We hang a camera frame from a robot's standard tool face. The frame's upper bar is a flat plate with no means of centring itself; this part goes between the two.

- Tool face: recess 31.5 mm across and 6 mm deep, outer pilot 63 mm, four M6 threads on a 50 mm circle at 45°, 135°, 225° and 315°. A 6 mm dowel hole, 8 mm deep, lies 25 mm from the axis at 180°. Its distance may be out by 0.04 mm either way.
- Bar: 6 mm thick, 6.6 mm holes on the same screw pattern and a 6.03 mm hole at the dowel's place. The M6 screws pass through bar and part and are 18 mm long; they need at least 7 mm in the tool face.
- Frame and camera weigh 2.5 kg. A hand pulls with 80 N, up to 132 mm from the axis.
- The frame must always return to the same angle within 1°.
- 1,500 a year.

Centring needs a round spigot and the angle needs a dowel, so this is a turned disc with one pressed-in pin. Aluminium 6061-T6, anodised black, is strong enough.

The disc is 63 mm across, like the tool's pilot, and 4 mm thick. With the 6 mm bar that leaves 18 − 6 − 4 = 8 mm of screw in the tool face.

The spigot is 4 mm high, so it cannot touch the bottom of the 6 mm recess. It is 31.4 mm across. The 0.1 mm of play lets it shift 0.05 mm to any side, which covers the dowel's 0.04 mm. A tight spigot and a tight dowel would fight each other.

The dowel hole is 5.98 mm, a press fit; the pin stands out on both sides and enters bar and tool alike. The bar can still turn about it by the play of its screws, 0.3 mm at 46 mm, or 0.4° either way. If the pin alone took the twist, 80 × 132 / 25 = 422 N would press on 6 × 4 mm, or 18 MPa. The middle is bored to 20 mm.

CAD program (FreeCAD, mm):

```python
"""Cage adapter."""

import math
import FreeCAD as App
import Part
from FreeCAD import Vector

LEAD = 0.5  # lead-in chamfer
CLEARANCE = {2: 2.4, 2.5: 2.9, 3: 3.4, 4: 4.5, 5: 5.5, 6: 6.6, 10: 11}
PIN_PRESS = 0.02
BOLT_ANGLES = (45, 135, 225, 315)
TOOL_PILOT = 63
TOOL_RECESS = 31.5
TOOL_PCD = 50
TOOL_DOWEL = 6
ADAPTER, ADAPTER_SPIGOT, ADAPTER_BORE = 4, 4, 20
ADAPTER_PLAY = 0.1  # of the spigot in the tool face: it takes up the 0.04 by which the dowel's distance strays either way


def polar(radius, angle):
    return radius * math.cos(math.radians(angle)), radius * math.sin(math.radians(angle))


def on_circle(pcd, angles):
    return [polar(pcd / 2, a) for a in angles]


def corners(profile):
    """Points in the XZ plane of a closed profile given as (diameter, z) or (diameter, z, chamfer)."""
    plain, points = [Vector(p[0] / 2, 0, p[1]) for p in profile], []
    for k, p in enumerate(plain):
        if len(profile[k]) > 2:
            points += [p + (q - p).normalize() * profile[k][2] for q in (plain[k - 1], plain[(k + 1) % len(plain)])]
        else:
            points.append(p)
    return points


def half_section(profile):
    points = corners(profile)
    return Part.Face(Part.makePolygon(points + [points[0]]))


def drill(shape, points, d, depth):
    """Holes from the XY plane down to a depth."""
    return shape.cut([Part.makeCylinder(d / 2, depth, Vector(x, y, -depth)) for x, y in points])


TOOL_DOWEL_POINTS = on_circle(TOOL_PCD, [180])
ADAPTER_PROFILE = [(ADAPTER_BORE, -ADAPTER), (TOOL_PILOT, -ADAPTER, 0.3), (TOOL_PILOT, 0, 0.3), (TOOL_RECESS - ADAPTER_PLAY, 0),
                   (TOOL_RECESS - ADAPTER_PLAY, ADAPTER_SPIGOT, LEAD), (ADAPTER_BORE, ADAPTER_SPIGOT)]

adapter = half_section(ADAPTER_PROFILE).revolve(Vector(0, 0, 0), Vector(0, 0, 1), 360)
adapter = drill(adapter, on_circle(TOOL_PCD, BOLT_ANGLES), CLEARANCE[6], ADAPTER)
adapter = drill(adapter, TOOL_DOWEL_POINTS, TOOL_DOWEL - PIN_PRESS, ADAPTER)

result = adapter
Part.show(result)
```
